- Outside a cabinet's rear wall, this part leads cables and hoses between a moving conduit, the valves below and a seal in the wall.
- Datum: the seal's centre. Its rim is 52 mm across and stands 1.5 mm out of the flat steel wall.
- From above: a conduit fitting with M32 thread. Its hexagon, 42 mm across flats, must turn freely in front of the wall. Inside it has a steel nut 37 mm across flats, which is welded to this part.
- The thickest line is a motor cable of 11.2 mm, which turns from the fitting into the seal.
- From below: three hoses and two cables of up to 6 mm, through a rubber grommet for a 25 mm hole in 2.3 mm sheet.
- The conduit tugs with about 30 N when a head is pushed along by hand.
- Dust may enter; the seal behind keeps it out of the cabinet.
- Two for each machine, 600 a year.

Lines arrive from above and below and most must turn into the wall, so the part is a box with its open side to the wall: 80 wide, 110 high and 60 mm deep. It is folded from one blank of 2.28 mm S235 and its corners are welded shut, which makes it stiff against the conduit's tug.

Both holes are 34 mm from the wall. The fitting's hexagon is 48.5 mm over its corners, so it turns with almost 10 mm to spare, and the nut inside still clears the bend at the front.

The top is 62 mm above the seal's centre, which gives the motor cable height to turn in. The width leaves about 12 mm on each side of the seal's rim.

The upper hole is 32.5 mm, 0.5 over the thread. The lower one is 25 mm for the grommet. Neither needs sealing, as the wall's own seal keeps dust out. The fitting's nut is welded under the top first, as no spanner reaches it once the hood is on the wall. The hood is welded on and coated with the cabinet.

The model, in build123d:

```python
"""Conduit hood. The origin is the middle of its front; the wall is x = -60, and the seal's centre lies at (-60, 0, -7)."""

from collections import namedtuple
from build123d import *

SHEET = 2.28
HOOD_W, HOOD_H, HOOD_DEEP = 80, 110, 60  # conduit entry on the back
HOOD_OUT = 34  # leaves room to turn the fitting's hexagon
HOSE_GROMMET_D = 25
GLAND_PLAY = 0.5
Fitting = namedtuple("Fitting", "thread body height conduit bore")
REAR_FITTING = Fitting(32, 42, 40, 33.5, 25)
UP, DOWN = (0, 0, 1), (0, 0, -1)
FRONT = (1, 0, 0)
FAR = (0, 1, 0)
STANDING = (Align.CENTER, Align.CENTER, Align.MIN)
SIDES = (-1, 1)


def toward(point, way, across=None):
    """The place at a point whose z axis is way and whose x axis is across."""
    return Plane(origin=point, z_dir=way, x_dir=across or (FAR if way[0] else FRONT)).location


def block(x, y, z, mode=Mode.ADD):
    """A block between pairs of limits; one number is a width about the middle."""
    spans = [v if isinstance(v, tuple) else (-v / 2, v / 2) for v in (x, y, z)]
    with Locations(tuple((a + b) / 2 for a, b in spans)):
        Box(*(abs(b - a) for a, b in spans), mode=mode)


def boss(d, length, way, *points, mode=Mode.ADD):
    with Locations(*[toward(p, way) for p in points]):
        Cylinder(d / 2, length, align=STANDING, mode=mode)


def drill(d, depth, way, *points):
    boss(d, depth, way, *points, mode=Mode.SUBTRACT)


def folded(path, t):
    """The section of a sheet that lies left of path, bent with an inside radius of one thickness."""
    points = [Vector(*p) for p in path]
    ways = [(b - a).normalized() for a, b in zip(points, points[1:])]
    lefts = [Vector(-w.Y, w.X) for w in ways]
    others = [p + (a + b) * (t / (1 + a.dot(b))) for p, a, b in zip(points, lefts[:1] + lefts, lefts + lefts[-1:])]
    with BuildSketch(mode=Mode.PRIVATE) as section:
        Polygon(*[(p.X, p.Y) for p in points + others[::-1]], align=None)
        for k in range(1, len(points) - 1):
            corners = (points[k], others[k]) if ways[k - 1].cross(ways[k]).Z > 0 else (others[k], points[k])
            for corner, radius in zip(corners, (2 * t, t)):
                fillet(section.vertices().sort_by_distance(corner)[0], radius)
    return section.sketch


def pan(width, height, depth):
    """A tray with four folded edges; its face lies on x = 0 and the edges point to -x."""
    bend = 2 * SHEET
    with BuildPart() as tray:
        for plane, across, along in ((Plane.XY, width, height), (Plane.XZ, height, width)):
            with BuildSketch(plane):
                add(folded([(-depth, -across / 2), (0, -across / 2), (0, across / 2), (-depth, across / 2)], SHEET))
            extrude(amount=along / 2 - bend, both=True)
        for s in SIDES:  # the corners and their reliefs are welded shut and dressed; the weld metal is left out
            block((-depth, -bend - 1), (s * width / 2, s * (width / 2 - SHEET)), height - bend - 0.6)
            block((-depth, -bend - 1), width - bend - 0.6, (s * height / 2, s * (height / 2 - SHEET)))
    return tray.part


with BuildPart() as hood:
    add(pan(HOOD_W, HOOD_H, HOOD_DEEP))
    drill(REAR_FITTING.thread + GLAND_PLAY, SHEET, DOWN, (HOOD_OUT - HOOD_DEEP, 0, HOOD_H / 2))
    drill(HOSE_GROMMET_D, SHEET, UP, (HOOD_OUT - HOOD_DEEP, 0, -HOOD_H / 2))

result = hood.part
```
